Each side of a vending cabinet has a fascia under the cornice, with a lit sign on it. One shape should serve left and right: 240 a year. Datum: top of the roof sheet, middle of the cabinet.

- Outer face at 267.5 mm, in line with the door's fascia.
- The door's fascia ends at -197 mm, the rear one at +197 mm. The frame's front is at -195 mm, and the part stays behind it, clear of the door.
- The roof has M4 threads at 242 mm out, 120 mm to the front and to the rear. The screws come down through a cornice ring that lies on top.
- A frame rail with its outer face at 259 mm has its top edge 177 mm below the datum. The gap to it should be closed against fingers.
- Sign: 334 x 112 mm with notched corners, bonded on, centred 72 mm below the datum and lit from inside.

The cornice screws are already there, so the fascia hangs from them and needs no fastening of its own. It is 1.52 mm DC01, laser-cut, with two folds and a constant section 390 mm long.

The top lip is 40 mm wide and lies between roof and cornice ring. Its two 4.5 mm holes are 25.5 mm in from the face. Along the bottom the sheet turns inward and ends beside the rail, which closes the gap and stiffens the lower edge.

The light opening is 244 x 66 mm with 10 mm corners. It stays well inside the sign's notches and leaves broad lands for bonding, 45 mm at the ends and 23 mm above and below. Everything is symmetrical front to rear, so the same piece turned round fits the other side. It is powder-coated before the sign goes on.

The part in FreeCAD (millimetres):

```python
"""Right header. Drawn at the right, with z from the ground that the cabinet stands on: the top of the roof sheet lies at z = 1634.48. Its lower edge turns in to the top rail."""

import math
import FreeCAD as App
import Part
from FreeCAD import Vector

SKIN = 1.52
CLEAR = {3: 3.4, 4: 4.5, 5: 5.5, 6: 6.6, 10: 11}  # clearance holes, ISO 273
WIDTH = 521
X = WIDTH / 2
BEAD_Z = 1636
OUT_X = X - SKIN  # outer face of the frame's posts and rails
FRONT_Y = -195
HEAD_X = X + 7
HEAD_Z0 = 1456
HEAD_LIP = 40
SCALLOP_TOP = 1468
SIDE_SIGN_Z = 1562
SIDE_SIGN_W = 334
SIDE_SIGN_H = 112
BEAD_T = 7.94
COVE_Z0 = BEAD_Z + BEAD_T
CORNICE_BOLT_X, CORNICE_BOLTS = 242, (-120, 120)
DOWN = Vector(0, 0, -1)


def strip(points, t):
    """The section of a folded sheet, at the front. The points run along one face, with the metal on the left; all bends turn left, with inner radius t."""
    at = [Vector(x, FRONT_Y, z) for x, z in points]
    ways = [(b - a).normalize() for a, b in zip(at, at[1:])]
    left = [Vector(-w.z, 0, w.x) for w in ways]
    r = 2 * t
    faces, ends = [], []
    for off in (0, t):
        edges = []
        start = last = at[0] + left[0] * off
        for k in range(1, len(at) - 1):
            turn = ways[k - 1].getAngle(ways[k])
            centre = at[k] - ways[k - 1] * (r * math.tan(turn / 2)) + left[k - 1] * r
            middle = (left[k - 1] + left[k]).normalize()
            a, m, b = [centre - n * (r - off) for n in (left[k - 1], middle, left[k])]
            edges += [Part.LineSegment(last, a).toShape(), Part.Arc(a, m, b).toShape()]
            last = b
        end = at[-1] + left[-1] * off
        edges.append(Part.LineSegment(last, end).toShape())
        faces.append(edges)
        ends.append((start, end))
    first, last = [Part.LineSegment(a, b).toShape() for a, b in zip(*ends)]
    return Part.Face(Part.Wire(faces[0] + [last] + faces[1][::-1] + [first]))


CORNICE_SCREWS = [Vector(CORNICE_BOLT_X, y, COVE_Z0) for y in CORNICE_BOLTS]

section = strip([(OUT_X + 1.5, HEAD_Z0), (HEAD_X, SCALLOP_TOP), (HEAD_X, BEAD_Z), (HEAD_X - HEAD_LIP, BEAD_Z)], SKIN)
header = section.extrude(Vector(0, -2 * FRONT_Y, 0))

# the sign's light
light_w, light_h = SIDE_SIGN_W - 90, SIDE_SIGN_H - 46
light = Part.makeBox(3 * SKIN, light_w, light_h, Vector(HEAD_X - 2 * SKIN, -light_w / 2, SIDE_SIGN_Z - light_h / 2))
light = light.makeFillet(10, [e for e in light.Edges if e.BoundBox.XLength > SKIN])

holes = [Part.makeCylinder(CLEAR[4] / 2, BEAD_T + SKIN, p, DOWN) for p in CORNICE_SCREWS]
header = header.cut([light] + holes)

result = header
Part.show(result)
```
